All four fingers of a prosthetic hand hinge on this one pin, which goes in from the thumb's side and has to come out the same way for repairs, since its bore in the nylon frame ends blind 68.8 mm from the mouth. Measured from that mouth, the fingers' centres lie at 10.4, 26.8, 43.2 and 59.6 mm, each with two lugs 2.85 mm thick, bored 4.02 mm, at 4.3 mm either side of its centre; the frame's cheeks are about 4.5 mm thick and lie at the mouth and round 18.6, 35, 51.4 and 67 mm, the first three bored 3.96 mm and the rest 4.1 mm. Each finger pulls with up to 123 N while it swings through 90°, the hand is used dry, and 100 pins are needed a year.

The pin must slide through three tight cheeks and yet stay put. So the shank is ground to 3.9 mm, which passes the 3.96 mm bores, and only the last 3.5 mm is left at 4 mm and knurled. That head bites in the first cheek, and the fingers turn on the smooth shank.

At 68 mm it can sit 0.5 mm below the mouth and still clear the blind end. Its nose tapers over 1 mm, to find one finger after another as they are threaded on.

Nobody can push it out from behind. The head therefore has an M2 thread, 4 mm deep, for a screw that draws it.

A lug's 61.5 N acts 3.9 mm from the middle of its cheek, which bends the shank with 240 N mm, or 41 MPa. Stainless 303 takes that easily, and it turns, knurls and taps well.

The model, in FreeCAD:

```python
"""Knuckle pin. z = 0 is the end of its nose; its head ends at z = 68, which lies 0.5 mm inside the bore's mouth."""

import math
import FreeCAD as App
import Part
from FreeCAD import Vector

M2 = 2
PIN_EDGE = 0.3
KNUCKLE_PIN_D, KNUCKLE_PIN_L, KNUCKLE_KNURL_L, KNUCKLE_UNDER, KNUCKLE_NOSE = 4, 68, 3.5, 0.1, (1, 0.5)  # the nose's length and taper
PULL_THREAD_L, PULL_DRILL = 4, (1.6, 5.5)  # an M2 screw draws the knuckle pin out by its head, as with a DIN 7979 dowel
DRILL_POINT = 118


def revolved(points):
    """Solid of revolution about Z from a closed profile of (radius, z) points."""
    profile = Part.makePolygon([Vector(r, 0, z) for r, z in points + points[:1]])
    return Part.Face(profile).revolve(Vector(0, 0, 0), Vector(0, 0, 1), 360)


def long_pin(d, length, knurl, under, point):
    """Its nose picks up one piece after another; the shank is ground to pass the cheeks, and the knurled head stays in the first."""
    (nose, taper), head, shank, neck = point, d / 2, (d - under) / 2, length - knurl
    return revolved([(0, 0), (shank - taper, 0), (shank, nose), (shank, neck), (head, neck), (head, length - PIN_EDGE), (head - PIN_EDGE, length), (0, length)])


def make_knuckle_pin():
    drill, drilled = PULL_DRILL
    pin = long_pin(KNUCKLE_PIN_D, KNUCKLE_PIN_L, KNUCKLE_KNURL_L, KNUCKLE_UNDER, KNUCKLE_NOSE)
    hole = revolved([(0, 0), (0, -drilled - drill / 2 / math.tan(math.radians(DRILL_POINT / 2))), (drill / 2, -drilled), (drill / 2, -PULL_THREAD_L), (M2 / 2, -PULL_THREAD_L), (M2 / 2, 0)])
    return pin.cut(hole.translated(Vector(0, 0, KNUCKLE_PIN_L)))


result = make_knuckle_pin()
Part.show(result)
```
